In a pneumatic gripper, a piston moves two fingers through two cranks. Design the crank. Datum: its pivot axis, at mid-stroke; z toward the finger.

- Pivot: a 4.97 mm shaft, in a housing slot 14.2 mm wide with its floor at z -11.5.
- Input: a 4 mm roller parallel to the pivot, moving along z on a line 20 mm to one side, ±6.4 mm.
- The opposite crank, turned half round about that line, grips the same roller. Both pass through a 7.4 mm slot in the piston rod, centred on the housing slot.
- Output: an 8 mm round socket in the finger, open downward at z 16, moving ±5.5 mm across.
- On the way up it passes a window 9 mm wide and 20 mm long, from z 11.5 to 15.5.
- Load: 563 N from the roller if the other finger runs free.
- Greased for life, 60 cycles a minute.
- 4,000 a year.

The roller's travel swings the crank atan(6.4/20) = 17.7 degrees each way. For 5.5 mm at the finger, the output arm must be 5.5/sin 17.7° = 18.05 mm.

A stepped fork, a hub and a ball on one piece are slow to mill from bar, so it is investment cast in stainless steel 420, then hardened and ground at pivot, fork and tip.

The tip is a 7.96 mm ball, which can tilt and slide in the socket. Its 5.5 mm neck passes the window; at full load it sees 688 N at 5.55 mm, about 234 MPa.

Beyond 15 mm from the pivot the fork is 2.9 mm thick and starts 0.4 mm off the middle. Two such forks pass with 0.8 mm between them, so one shape serves both sides. The fork is 10.4 mm deep at its root, the most stressed spot, and tapers to 8 mm.

The hub is 14 mm long: at the closed end of the swing, roller and finger together load it with about 1,060 N, and over 5 x 14 mm that gives 15 MPa on the shaft.

CAD program (FreeCAD, mm):

```python
"""Lever. Origin: the middle of the pivot."""

import math
import FreeCAD as App
import Part
from FreeCAD import Vector

SIDES = (-1, 1)
ROOT_R = 0.5  # inside corners of hardened pieces
MOUTH = 0.3  # chamfer at a tapped or reamed hole
SLOT_W = 14.2
STROKE = 12.8
ROLLER_D = 4
TRAVEL = 11
SOCKET_D = 8
SHAFT_X = 20
SHAFT_HOLE_D = 5
SWING = math.degrees(math.atan(STROKE / 2 / SHAFT_X))  # each way from mid-stroke
TIP_ARM = TRAVEL / 2 / math.sin(math.radians(SWING))
LEVER_T, HUB_D, HUB_L, LEVER_R = 6.6, 11, SLOT_W - 0.2, 2
HUB_BOSS_D = 9
ARM_H, ARM_TOP_W, TIP_NECK_D, TIP_D = 12.5, 6.6, 5.5, SOCKET_D - 0.04
FORK_L, FORK_GAP, FORK_ROOT, FORK_R = 23, ROLLER_D + 0.04, 19.7, 1.5
FORK_W, FORK_KNEE, FORK_TIP_W = 10.4, 18, 8  # one prong bears the whole push when the other finger runs free; the tips taper to clear the window's plate
FORK_STEP, FORK_OFFSET = 15, 0.4  # past the step the fork lies to one side, so that the two forks pass


def mouth(d, size=MOUTH):
    """The countersink that chamfers a hole or track which runs in along +Z."""
    return Part.makeCone(d / 2 + size, 0, d / 2 + size)


def leaves_hub(start, end):
    """Where a line that starts on the hub's circle crosses it again."""
    way = end - start
    return start - way * (2 * start.dot(way) / way.dot(way))


def lever_profile():
    """The bell crank at mid-stroke: the fork arm along -X, the tip arm up."""
    r = HUB_D / 2
    below = leaves_hub(Vector(0, 0, -r), Vector(-FORK_KNEE, 0, -FORK_W / 2))
    front = leaves_hub(Vector(r, 0, 0), Vector(ARM_TOP_W / 2, 0, ARM_H))
    # the inside corner between the two arms
    fork_slope = (r - FORK_W / 2) / FORK_KNEE
    arm_slope = (r - ARM_TOP_W / 2) / ARM_H
    corner_z = r * (1 - fork_slope) / (1 - fork_slope * arm_slope)
    corner = Vector(arm_slope * corner_z - r, 0, corner_z)

    middle = Vector(r * math.sqrt(0.5), 0, -r * math.sqrt(0.5))
    hub = Part.Arc(front, middle, below).toShape()
    arms = Part.makePolygon([
        below,
        Vector(-FORK_KNEE, 0, -FORK_W / 2),
        Vector(-FORK_L, 0, -FORK_TIP_W / 2),
        Vector(-FORK_L, 0, FORK_TIP_W / 2),
        Vector(-FORK_KNEE, 0, FORK_W / 2),
        corner,
        Vector(-ARM_TOP_W / 2, 0, ARM_H),
        Vector(ARM_TOP_W / 2, 0, ARM_H),
        front,
    ])
    return Part.Face(Part.Wire([hub] + arms.Edges))


def lever_blank(hub_l=HUB_L, tip_d=TIP_D):
    """The lever without its pivot hole and fork gap."""
    blank = lever_profile().translated(Vector(0, -LEVER_T / 2, 0)).extrude(Vector(0, LEVER_T, 0))
    across = [e for e in blank.Edges if abs(e.CenterOfMass.y) < 1e-6]
    inside = min(across, key=lambda e: e.CenterOfMass.distanceToPoint(Vector(-HUB_D / 2, 0, HUB_D / 2)))
    blank = blank.makeFillet(LEVER_R, [inside])
    tips = [e for e in blank.Edges
            if abs(e.CenterOfMass.y) < 1e-6 and abs(e.CenterOfMass.x + FORK_L) < 1e-6]
    blank = blank.makeFillet(FORK_R, tips)

    # the fork's step
    step = Part.makeBox(FORK_L, LEVER_T, 2 * HUB_D,
                        Vector(-FORK_STEP - FORK_L, FORK_OFFSET - LEVER_T, -HUB_D))
    step = step.makeFillet(LEVER_R / 2, [e for e in step.Edges if abs(e.CenterOfMass.z) < 1e-6])
    blank = blank.cut(step)

    boss = Part.makeCylinder(HUB_BOSS_D / 2, hub_l, Vector(0, -hub_l / 2, 0), Vector(0, 1, 0))
    neck = Part.makeCylinder(TIP_NECK_D / 2, TIP_ARM - ARM_H, Vector(0, 0, ARM_H))
    blank = blank.fuse(boss).fuse(neck).removeSplitter()
    rims = [e for e in blank.Edges if isinstance(e.Curve, Part.Circle) and e.isClosed()]
    roots = [e for e in rims
             if abs(abs(e.Curve.Center.y) - LEVER_T / 2) < 1e-6 or abs(e.Curve.Center.z - ARM_H) < 1e-6]
    blank = blank.makeFillet(ROOT_R, roots)
    return blank.fuse(Part.makeSphere(tip_d / 2, Vector(0, 0, TIP_ARM))).removeSplitter()


def fork_gap():
    """The roller's track, open at the fork's end."""
    h = FORK_GAP / 2
    root = Part.Arc(Vector(-FORK_ROOT, -HUB_L, -h),
                    Vector(-FORK_ROOT + h, -HUB_L, 0),
                    Vector(-FORK_ROOT, -HUB_L, h)).toShape()
    sides = Part.makePolygon([
        Vector(-FORK_ROOT, -HUB_L, h),
        Vector(-FORK_L + MOUTH, -HUB_L, h),  # lead-in for the roller
        Vector(-FORK_L - MOUTH, -HUB_L, h + 2 * MOUTH),
        Vector(-FORK_L - MOUTH, -HUB_L, -h - 2 * MOUTH),
        Vector(-FORK_L + MOUTH, -HUB_L, -h),
        Vector(-FORK_ROOT, -HUB_L, -h),
    ])
    return Part.Face(Part.Wire([root] + sides.Edges)).extrude(Vector(0, 2 * HUB_L, 0))


lever = lever_blank()
lever = lever.cut(Part.makeCylinder(SHAFT_HOLE_D / 2, 2 * HUB_L, Vector(0, -HUB_L, 0), Vector(0, 1, 0)))
lever = lever.cut(fork_gap())
for face in SIDES:
    place = App.Placement(Vector(0, face * HUB_L / 2, 0),
                          App.Rotation(Vector(0, 0, 1), Vector(0, -face, 0)))
    lever = lever.cut(mouth(SHAFT_HOLE_D).transformed(place.toMatrix()))

result = lever.removeSplitter()
Part.show(result)
```
